Two hydraulic hoses and a cable run over a sheave at the top of a lift mast. Their fixed end is held by a bought clamp, and we need the lug that carries it.

The lug joins the vertical edge of a level plate, 20 mm thick. Take that edge, at the plate's mid-height, as datum. The clamp's middle must be 48.5 mm out from it, so that the lines hang plumb under their grooves. The clamp is 84 mm long across the lines, 30 mm high and 24 mm thick in all. Two M6 × 30 screws, 64 mm apart, pass through it into the lug.

The lines are pulled taut before clamping; allow 500 N upward. They pass 12 mm in front of the lug's face. One per truck, 100 a year, painted with the mast.

A piece of flat bar does the whole job: one end is welded to the plate, and the clamp is screwed to its face. I use S235, 30 × 8 mm. The 30 mm matches the clamp's height, and the bar stands 5 mm proud of the plate above and below, which leaves ledges for the weld.

The thickness follows from the screws. They come 30 − 24 = 6 mm out of the clamp, so 8 mm takes all of that thread without the tips standing out behind.

Set on edge, the bar is stiff against the lines' pull: 500 N × 48.5 mm = 24 N·m, or 20 MPa at the root.

Its length is 48.5 mm to the clamp's middle plus 42 mm to the clamp's end, 90.5 mm in all. It is sawn off, then drilled and tapped twice.

CAD program (build123d, mm):

```python
"""Anchor lug. Its clamp is the fixed end of the lines that are reeved over the hose sheave, plumb under their grooves. They are pulled taut before it is tightened.
The origin is the clamp's middle, on the lug's face: the end welded to the plate lies at x = -48.5, y points up and z toward the clamp."""

from build123d import *

SHEAVE_X = 190
SHEAVE_LUG_X = 145
SHEAVE_STAND = 6.5
HOSE_SHEAVE_W = 50
HOSE_SHEAVE_X = SHEAVE_STAND - SHEAVE_LUG_X + HOSE_SHEAVE_W / 2
CLAMP = (84, 30, 12)
CLAMP_SCREWS = 64
CLAMP_LUG_T = 8
ANCHOR_EDGE = SHEAVE_X - 28
CAP, BUTTON, SUNK, HEX, PAN = "ISO4762", "ISO7380", "ISO10642", "ISO4017", "ISO7045"
SCREWS = {  # those in the wheels, the drive unit, the pump set and the mast go in with medium-strength threadlocker
    "Reach stop screw": (BUTTON, 10, 40), "Axle bolt": (HEX, 16, 35), "Hub cap screw": (BUTTON, 6, 16), "Pillar cover screw": (BUTTON, 5, 12),
    "Panel screw": (BUTTON, 6, 12), "Hinge screw": (BUTTON, 8, 16), "Door screw": (BUTTON, 8, 16), "Latch screw": (CAP, 5, 12), "Top cover screw": (BUTTON, 8, 16), "Battery bar screw": (BUTTON, 10, 25),
    "Tray screw": (BUTTON, 6, 12), "Scanner screw": (BUTTON, 5, 12), "Gland screw": (CAP, 5, 12), "Computer plate screw": (BUTTON, 8, 16), "Post screw": (BUTTON, 8, 20),
    "Housing screw": (BUTTON, 4, 8), "Computer screw": (CAP, 4, 10), "Safety controller screw": (CAP, 4, 10), "Router screw": (CAP, 4, 10),
    "Board screw": (PAN, 3, 6), "Rear scanner screw": (BUTTON, 5, 20), "Mast scanner screw": (BUTTON, 5, 30),
    "Guard bolt": (HEX, 10, 25), "Work lamp screw": (CAP, 4, 10),
    "Lamp bar screw": (BUTTON, 4, 12), "Stack lamp screw": (CAP, 4, 12), "Stop box screw": (CAP, 4, 10), "Lever screw": (CAP, 5, 12),
    "Display screw": (CAP, 5, 12), "Column screw": (CAP, 6, 16), "Hood screw": (BUTTON, 4, 12), "Hand wheel screw": (BUTTON, 6, 16), "Pedal screw": (CAP, 5, 16),
    "Roller pin screw": (SUNK, 8, 25), "Liner screw": (BUTTON, 5, 30), "Ram foot screw": (SUNK, 10, 35), "Ram head bolt": (HEX, 16, 50), "Ram strap screw": (CAP, 6, 20),
    "Clamp screw": (CAP, 6, 30), "Keeper screw": (BUTTON, 5, 12), "Hose guard screw": (BUTTON, 6, 12), "Hose block screw": (CAP, 6, 60), "Carriage block screw": (CAP, 6, 20), "Lift sensor screw": (CAP, 5, 16), "Reach sensor screw": (CAP, 5, 16),
    "Hook screw": (HEX, 10, 25), "Backrest bolt": (HEX, 12, 30), "Camera screw": (BUTTON, 5, 20), "Load sensor screw": (CAP, 4, 12), "Tilt sensor screw": (CAP, 4, 12),
    "Oil plug": (CAP, 10, 16), "Lid screw": (CAP, 6, 25), "Spur case screw": (CAP, 10, 30), "Ring gear screw": (CAP, 10, 90), "Spur cover screw": (CAP, 10, 65),
    "Inner race screw": (SUNK, 8, 45), "Outer race screw": (SUNK, 8, 45), "Shaft bolt": (HEX, 16, 35), "Wheel bolt": (HEX, 12, 40), "Pinion screw": (CAP, 6, 16),
    "Drive motor screw": (CAP, 10, 35), "Brake screw": (CAP, 6, 70), "Encoder screw": (CAP, 4, 10), "Steering motor screw": (CAP, 8, 30),
    "Caster screw": (CAP, 10, 30), "Angle sensor screw": (CAP, 5, 12), "Rebound bolt": (HEX, 12, 80), "Pump motor screw": (CAP, 6, 20), "Pump screw": (CAP, 10, 30),
    "Strap screw": (CAP, 6, 12), "Valve screw": (CAP, 8, 16), "Cooler screw": (CAP, 6, 20), "Inverter screw": (CAP, 6, 16),
    "Driver screw": (CAP, 5, 12), "Plug screw": (CAP, 6, 12), "Switchgear screw": (CAP, 6, 12),
}
SIDES = (1, -1)


def pair(w=0, h=0):
    return [(s * w / 2, s * h / 2) for s in SIDES]


MIDDLE = [(0, 0)]
LOW = (Align.CENTER, Align.CENTER, Align.MIN)
CUT = Mode.SUBTRACT


def block(x0, x1, y0, y1, z0, z1, mode=Mode.ADD):
    with Locations(((x0 + x1) / 2, (y0 + y1) / 2, (z0 + z1) / 2)):
        Box(abs(x1 - x0), abs(y1 - y0), abs(z1 - z0), mode=mode)


def posts(d, z0, z1, spots=MIDDLE, mode=Mode.ADD):
    with Locations(*[(x, y, z0) for x, y in spots]):
        Cylinder(d / 2, z1 - z0, align=LOW, mode=mode)


reach = ANCHOR_EDGE + HOSE_SHEAVE_X

with BuildPart() as bar:
    block(-reach, CLAMP[0] / 2, -CLAMP[1] / 2, CLAMP[1] / 2, -CLAMP_LUG_T, 0)
    posts(SCREWS["Clamp screw"][1], -CLAMP_LUG_T, 0, pair(CLAMP_SCREWS), CUT)

result = bar.part
```
